Each sliding door of a robot is lifted by two toothed belts, one at either edge. This shaft joins the belts' pulleys to one gearmotor, so that the door stays level. Datum: the middle between the belts, with x along the shaft.

- Pulleys: 8 mm bore, 12.7 mm pitch radius, belts at x ±181, set screws at ±189.
- Ball bearings: 8 mm bore, at about x ±165. An M3 set screw locks each inner ring to the shaft, at x ±158.
- Gearmotor: hollow 8 mm output, 0.65 N·m. Its set screw is at x −83 on one door and x +7 on the other. One shaft must suit both.
- The shaft is pushed in from the side, through 12 mm holes in the frames.
- Room ends at x ±200.
- The doors' edges may differ by 0.1 mm at most from the shaft's twist.
- 8,000 a year, for dry indoor use.

Bearings, pulleys and gearmotor all have 8 mm bores, so the diameter is settled, and what remains is twist. In the worse position the motor drives one pulley through 106 mm of shaft and the other through 272 mm. With half the torque to each, the difference is 325 × 166/(77,000 × 402) = 0.0017 rad, or 0.02 mm at the belt. A solid 8 mm bar is stiff enough.

Ground bar has the right fit as bought. I take stainless 303, which cuts freely and needs no plating that would change that fit. The bar is sawn, faced to 386 mm, and chamfered 0.5 mm at the ends to enter the bores.

Six flats, 0.5 mm deep, take the set screws of pulleys, bearings and gearmotor: one at each end, one at each bearing and one for each motor position. On a plain round, a screw raises a burr that jams the hub when the shaft is drawn out. All flats lie on one side, so they are milled in one clamping.

The bearings need their flats as much as the hubs do: on a plain round, the burrs of their set screws, at x ±158, would jam the shaft in the inner rings. These two flats are 10 mm long and end at x ±163, so the shaft stays round under the balls.

The model, in build123d:

```python
"""Cross shaft."""

import math
from build123d import *

RAIL_Y = {"lower": -151, "upper": -81}
OPENS = {"lower": 1, "upper": -1}
SHAFT_D, SHAFT_L, SHAFT_FLAT, SHAFT_Z, SHAFT_BEHIND = 8, 386, 0.5, 283, 37
SHAFT_Y = {door: RAIL_Y[door] + SHAFT_BEHIND for door in OPENS}
BELT_X = 181
PULLEY_SCREW_X = BELT_X + 8
BEARING_SCREW_X = 158  # in the bearings' inner rings
MOTOR_X = 45
MOTOR_HUB = 8
X = Vector(1, 0, 0)
FAR = 1200
CUT = Mode.SUBTRACT
ON_BASE = (Align.CENTER, Align.CENTER, Align.MIN)


def tan(degrees):
    return math.tan(math.radians(degrees))


def facing(point, way, across=None):
    """The place whose z axis points along way."""
    return Location(Plane(point, x_dir=across, z_dir=way))


def block(xs, ys, zs, mode=Mode.ADD):
    """A box between two values on each axis; None runs right through."""
    spans = [span or (-FAR, FAR) for span in (xs, ys, zs)]
    with Locations(tuple(sum(span) / 2 for span in spans)):
        Box(*(abs(b - a) for a, b in spans), mode=mode)


def rounds(points, way, d, length, draft=0, mode=Mode.ADD):
    """Bosses, pins or holes that start at the points with diameter d, and widen along way by the draft."""
    with Locations(*[facing(point, way) for point in points]):
        if draft:
            Cone(d / 2, d / 2 + length * tan(draft), length, align=ON_BASE, mode=mode)
        else:
            Cylinder(d / 2, length, align=ON_BASE, mode=mode)


EDGE_BREAK = 0.5
MOTOR_AT = {"lower": Vector(-MOTOR_X, SHAFT_Y["lower"], SHAFT_Z), "upper": Vector(MOTOR_X, SHAFT_Y["upper"], SHAFT_Z)}
GEARBOX_W = 33
MOTOR_SCREW_X = {door: at.X - GEARBOX_W - MOTOR_HUB / 2 - 1 for door, at in MOTOR_AT.items()}
SHAFT_FLATS = [(x - 5, x + 5) for x in (*MOTOR_SCREW_X.values(), -PULLEY_SCREW_X, PULLEY_SCREW_X, -BEARING_SCREW_X, BEARING_SCREW_X)]

with BuildPart() as shaft:
    rounds([(-SHAFT_L / 2, 0, 0)], X, SHAFT_D, SHAFT_L)
    chamfer(shaft.edges().filter_by(GeomType.CIRCLE), EDGE_BREAK)
    for span in SHAFT_FLATS:  # for the set screws
        block(span, None, (SHAFT_D / 2 - SHAFT_FLAT, SHAFT_D), CUT)

result = shaft.part
```
